Under the field of a foosball table, two boards run from side wall to side wall, carry the field and tie the walls together against the blows of the rods. That makes 300 a year. The walls stand 680 mm apart and have grooves 10 mm deep and 18.2 mm wide for the board's ends. The field lies on its top edge and is held from below by four 5 x 80 mm wood screws, two through each board, 240 mm either side of the middle; they may enter the field by 15 mm at most. At each end a 40 mm steel angle bracket joins one face to the wall, its two 4 mm screws 20 mm from the wall and 16 and 36 mm below the top edge. One board carries up to 135 N: a pressing hand and its share of the field. It is out of sight.

Since it is hidden, the bearer can be plain beech, sawn from 18 mm board to fit the grooves. It is 699.2 mm long, 0.8 mm less than the grooves allow, so the walls close on their other joints first.

It stands on edge, 65 mm high. Under 135 N in the middle it then sags 135 x 680³ / (48 x 12,000 x 412,000) = 0.18 mm. Laid flat, the same board would sag over 2 mm. The height also suits the screws: 80 mm less 65 leaves the 15 mm that may enter the field.

The screw holes run up through the board's height, 5.5 mm across, with 6 mm of wood on either side and a countersink in the lower edge. The bracket's screws get 2.8 mm pilots, drilled right through in the same jig.

CAD program (OpenSCAD, mm):

```openscad
/*
Cross bearer, lying on its face: the origin is in its middle and its top edge is toward +Y.

FIELD_Z and TIE_Z are heights over the side walls' lower edge.
*/

$fn = 96;
eps = 0.01;

WIDTH = 740;
WALL = 30;
INSIDE = WIDTH - 2 * WALL;
BOARD = 18;    // inner boards
HOUSING = 10;  // the depth of their grooves
END_PLAY = 0.8;
FIELD_Z = 272;
LAMINATE = 1;
CROSS_L = INSIDE + 2 * HOUSING - END_PLAY;  // boards housed in both sides
BEARER_TOP = FIELD_Z - BOARD - 2 * LAMINATE;
BEARER_H = 65;
FIELD_SCREW_D = 5;
FIELD_SCREW_Y = 240;
FIELD_HOLE = 5.5;
BRACKET_HOLE_AT = 20;
BRACKET_PITCH = 20;
TIE_Z = 226;
TIE_PILOT = 2.8;

// Where the brackets' screws enter a cross board, at this height over its origin.
function tie_pilots(z) =
    [for (s = [-1, 1], dz = BRACKET_HOLES) [s * (INSIDE / 2 - BRACKET_HOLE_AT), z + dz]];

BRACKET_HOLES = [for (s = [-1, 1]) s * BRACKET_PITCH / 2];
BEARER_HOLES = [for (s = [-1, 1]) [s * FIELD_SCREW_Y, 0]];
BEARER_PILOTS = tie_pilots(TIE_Z - BEARER_TOP + BEARER_H / 2);

// Through hole with a 90 degree countersink, from z = 0 upward.
module csk_hole(d, csk_d, depth) {
    translate([0, 0, -eps]) {
        cylinder(d = d, h = depth + 2 * eps);
        cylinder(r1 = csk_d / 2 + eps, r2 = 0, h = csk_d / 2 + eps);
    }
}

module bearer() {
    difference() {
        cube([CROSS_L, BEARER_H, BOARD], center = true);

        for (p = BEARER_PILOTS)
            translate(p)
                cylinder(d = TIE_PILOT, h = BOARD + 2 * eps, center = true);

        for (p = BEARER_HOLES)
            translate([p[0], -BEARER_H / 2, p[1]])
                rotate([-90, 0, 0])
                    csk_hole(FIELD_HOLE, 2 * FIELD_SCREW_D, BEARER_H);
    }
}

bearer();
```
